A round steel pedestal, 760 mm inside, has an opening in its back wall. This part closes it and brings oil and control signals through. Datum: middle of the opening, on the base plate's top.

- The opening is 260 mm wide at the wall's inner face. A flange lies 360 mm above the base plate.
- Three oil lines at up to 25 MPa pass through, level with a rotary union's ports at 195, 255 and 315 mm. Hose adapters screw in from both sides: M27 × 2, studs 16 mm long, each sealing on a flat 40 mm across.
- A cable socket, M25 × 1.5, sits on the centre line at 65 mm, level with the slip ring.
- A fitter must get a hand in beside the hose nuts. The cover for that has four M8 bolts on a 156 mm square.

It also replaces the missing wall under the arm's tipping load. Rain and dust outside; 40 a year.

Thickness comes from the oil ports. Two 16 mm studs meet in each hole, so 40 mm plate, less a 1 mm spot face on each side, leaves 38 mm of thread and 6 mm between the studs. One tapped hole thus serves both hoses, with no separate bulkhead fitting. It is also thicker than it need be as a mere cover, which suits a piece that closes a loaded wall.

The blank is S355, 258 × 360 mm, cut from plate and welded in. Outside spot faces and threads follow the welding, so that heat cannot spoil them.

The ports stand in a column 103 mm to one side. That leaves room for a 145 mm square hand hole with 40 mm corner radii, shifted 20 mm the other way and level with the hose nuts. About 30 mm of plate remains between hole and spot faces. The rounded corners make room for the cover's blind M8 threads. The socket's thread sits below, on the centre line.

CAD program (CadQuery, mm):

```python
"""Port plate. Closes the drum at the back, and is its bulkhead: three ports are tapped right through it, and the control cable ends here.
It lies on its inner face: x runs across from the middle of the opening, y up from the base plate's top, z outward.
SUPPLY_Z, SOCKET_Z and DRUM_TOP count from the base plate's underside, BASE_T lower."""

import math
import cadquery as cq

BASE_T = 40
DRUM_D, DRUM_T, DRUM_TOP, DRUM_GAP = 820, 30, 400, 20  # the gap is in degrees to each side
PORT_PLATE_T = 40
SOCKET_Z = 105
HAND_HOLE = (145, 145)
HAND_HOLE_AT = (-20, 253)
COVER_BOLT = (78, 78)
SUPPLY_Z, BULKHEAD_Y = (235, 295, 355), 103  # pressure, return and drain, at the union and in the port plate
PORT = 27
SPOT_FACE = (13, 1)


def tapped(d, thread, pitch):
    """The cutter for a blind thread, drilled three pitches further and ending in the drill's point; its mouth is at z = 0."""
    r, depth = (d - pitch) / 2, thread + 3 * pitch
    tip = depth + r / math.tan(math.radians(59))
    return (
        cq.Workplane("XZ")
        .polyline([(0, 0), (d / 2, 0), (d / 2, -thread), (r, -thread), (r, -depth), (0, -tip)])
        .close()
        .revolve(360, (0, 0), (0, 1))
        .val()
    )


BULKHEADS = [(BULKHEAD_Y, z - BASE_T) for z in SUPPLY_Z]

width = 2 * ((DRUM_D / 2 - DRUM_T) * math.sin(math.radians(DRUM_GAP)) - 1)
height, sink = DRUM_TOP - BASE_T, SPOT_FACE[1]
spot_d = PORT + SPOT_FACE[0]

inner = cq.Workplane("XY")
outer = cq.Workplane("XY", origin=(0, 0, PORT_PLATE_T))
cover_bolts = cq.Workplane("XY", origin=(*HAND_HOLE_AT, PORT_PLATE_T))
bolt_hole = tapped(8, 18, 1.25)

window = (
    cq.Workplane("XY")
    .center(*HAND_HOLE_AT)
    .rect(*HAND_HOLE)
    .extrude(PORT_PLATE_T)
    .edges("|Z")
    .fillet(40)
)

result = (
    cq.Workplane("XY")
    .center(0, height / 2)
    .rect(width, height)
    .extrude(PORT_PLATE_T)
    .cut(window)
    # cable socket
    .copyWorkplane(outer)
    .pushPoints([(0, SOCKET_Z - BASE_T)])
    .hole(25)
    # ports, spot-faced on both sides
    .copyWorkplane(outer)
    .pushPoints(BULKHEADS)
    .cboreHole(PORT, spot_d, sink)
    .copyWorkplane(inner)
    .pushPoints(BULKHEADS)
    .circle(spot_d / 2)
    .cutBlind(sink)
    # cover bolts
    .copyWorkplane(cover_bolts)
    .rarray(2 * COVER_BOLT[0], 2 * COVER_BOLT[1], 2, 2)
    .eachpoint(lambda loc: bolt_hole.moved(loc), combine="cut")
)
```
